In each of a loader's four rod actuators a ball screw is held endways by two 708 angular-contact bearings (8 x 22 x 7), side by side. We need the piece that holds them, 240 a year.

It sits in a tube of 42 bore, against the flat end of a coupling housing; count from that face. The coupling housing has a 28 recess and four M3 threads on a 35 circle. The bearings' rear side lies 4 ahead of the face. Behind them, on the screw, come a spacer 12 across and 6 long and then a nut 15 across corners. In front, a flat ring with the same four holes must clamp the bearings' outer rings. The screw pulls and pushes with up to 1,020 N, and must run in line with the motor behind the coupling housing.

Thrust and alignment are the whole job, so this is a turned ring of 6061. The bearing bore is 22 and only 13.6 deep for a pair 14 wide. The bearings stand 0.4 proud, and the front ring therefore clamps them and not the housing.

Behind them the bore narrows to 18. It clears the spacer and leaves a shoulder 1.5 mm wide outside its chamfer. The bearing's own corner takes 0.3 of that, so 76 mm² bear. Since the bearings stand proud, the shoulder carries the clamp force too: four M3 screws at 1.2 Nm give about 2,000 N each, and with the thrust it sees up to (8,000 + 1,020)/76 = 119 MPa. 6061-T6 yields at about 275.

A spigot 2 long, turned to 27.96, enters the coupling housing's recess and centres the screw on the motor. The outside is 41.5, free of the tube by 0.25 all round, because a second fit there would fight the spigot. Four 3.4 holes let long M3 screws pass through ring and housing into the coupling housing, so one set of screws closes the whole stack. The holes are drilled in a jig.

The part in CadQuery (millimetres):

```python
"""Bearing housing."""

import cadquery as cq

TUBE_BORE = 42
THRUST_L, THRUST_PAIR_W, LANTERN_BORE = 18, 14, 28
FIT = 0.04  # slip fit, taken off the shaft
LEAD_IN = 0.5
NIP = 0.4  # a fixed pair of bearings stands proud of its seat by more than their tolerances (0.24 + 0.1), so its retainer clamps it
SCREW_CLEARANCE = 3.4  # M3
SCREW_PCD = 35

body_r = (TUBE_BORE - 0.5) / 2
spigot_r = (LANTERN_BORE - FIT) / 2
seat_r, bore_r = 22 / 2, 18 / 2
bottom, shoulder, top = NIP - THRUST_L, THRUST_PAIR_W - THRUST_L, 2

housing = (
    cq.Workplane("XZ")
    .polyline([
        # outside, going up
        (body_r - LEAD_IN, bottom),
        (body_r, bottom + LEAD_IN),
        (body_r, -LEAD_IN),
        (body_r - LEAD_IN, 0),
        (spigot_r, 0),
        (spigot_r, top - LEAD_IN),
        (spigot_r - LEAD_IN, top),
        # inside, going down
        (bore_r + LEAD_IN, top),
        (bore_r, top - LEAD_IN),
        (bore_r, shoulder + LEAD_IN),
        (bore_r + LEAD_IN, shoulder),
        (seat_r, shoulder),
        (seat_r, bottom + LEAD_IN),
        (seat_r + LEAD_IN, bottom),
    ])
    .close()
    .revolve(360, (0, 0, 0), (0, 1, 0))
)

# Clearance holes for the thrust screws
screw_holes = (
    cq.Workplane("XY")
    .polarArray(SCREW_PCD / 2, 45, 360, 4)
    .circle(SCREW_CLEARANCE / 2)
    .extrude(-THRUST_L)
)

result = housing.cut(screw_holes)
```
